A brush roller on a pool robot turns at 60 rpm on acetal stub axles, always wet and often gritty. Design the bearing between axle and arm.

Take the arm's inner face as datum. The arm has a round seat, 16.0 mm across at that face, narrowing by 0.55° a side, and 7.5 mm deep. The axle is 12.0 mm across at its shoulder, narrows to 11.8, and ends 7.3 mm beyond the datum. The wheel's flat outer face stands 1.5 mm in front of the datum and may rub when the roller drifts sideways.

The track's two strands together pull with up to 210 N in normal running and 420 N at peak. No grease is allowed. The bearing must stay in the arm when the roller is taken out. We need 80,000 a year.

Without grease, water is the lubricant. HDPE slides well on acetal when wet and hardly swells, so the bore keeps its size. It is injection moulded in one piece.

The body is 16.08 mm across with the same draft as its seat, so it presses in with 0.08 mm all along. That alone doesn't surely keep it in the arm once the roller is out: moulded HDPE of this size varies by about 0.1 mm either way, so the smallest bush would be 0.02 mm loose, and HDPE creeps under a press fit. The body therefore runs on 1.2 mm past the arm and ends there in a snap lip 16.3 mm across, which catches behind the seat's 15.9 mm far edge by 0.2 mm a side, and still by 0.17 mm on the smallest bush. The lip starts 0.1 mm behind the arm, so that a slightly short bush snaps home too. So low a lip can be pushed through the seat, and out of the mould once the core is drawn. The bore runs from 12.3 mm at the wheel's side to 12.1 at the far end, which follows the axle's own taper and leaves about 0.3 mm throughout while the bush is loose. Pressing it in closes the bore by nearly the same 0.08 mm, so about 0.25 mm stays. Grit can wash through that.

A collar, 20 mm across and 1.2 thick, lies against the arm and takes the side thrust, with 0.3 mm left to the wheel. The axle bears on about 7.4 mm of the bore: 210 N on 12 x 7.4 mm is 2.4 MPa, at only 0.04 m/s.

The part in build123d (millimetres):

```python
"""Roller bush."""

import math
from build123d import *

pin_draft = 0.55
axle_d = 12
bush_d = 16


def slope(degrees):
    return math.tan(math.radians(degrees))


def outline(*points):
    """A face through the corners (x, y); a third number rounds that corner."""
    face = Face(Wire.make_polygon([p[:2] for p in points]))
    for x, y, r in (p for p in points if len(p) == 3 and p[2] > 0):
        face = face.fillet_2d(r, [face.vertices().sort_by_distance((x, y, 0))[0]])
    return face


bore = axle_d + 0.3
outside = bush_d + 0.08
length = 7.5
collar = 20
collar_t = 1.2
lip_d = 16.3  # snaps behind the arm, and keeps the bush there when the roller is out
lip_l = 1.2

step = (length + lip_l + collar_t) * slope(pin_draft)
with BuildPart() as bush:
    with BuildSketch(Plane.XZ):
        add(outline((bore / 2 + 0.5, -collar_t), (collar / 2, -collar_t), (collar / 2, 0), (outside / 2, 0), (outside / 2 - (length + 0.1) * slope(pin_draft), length + 0.1), (lip_d / 2, length + 0.3), (lip_d / 2, length + 0.5), (lip_d / 2 - 0.5, length + lip_l), (bore / 2 - step, length + lip_l), (bore / 2, 0.5 - collar_t)))
    revolve(axis=Axis.Z)

result = bush.part
```
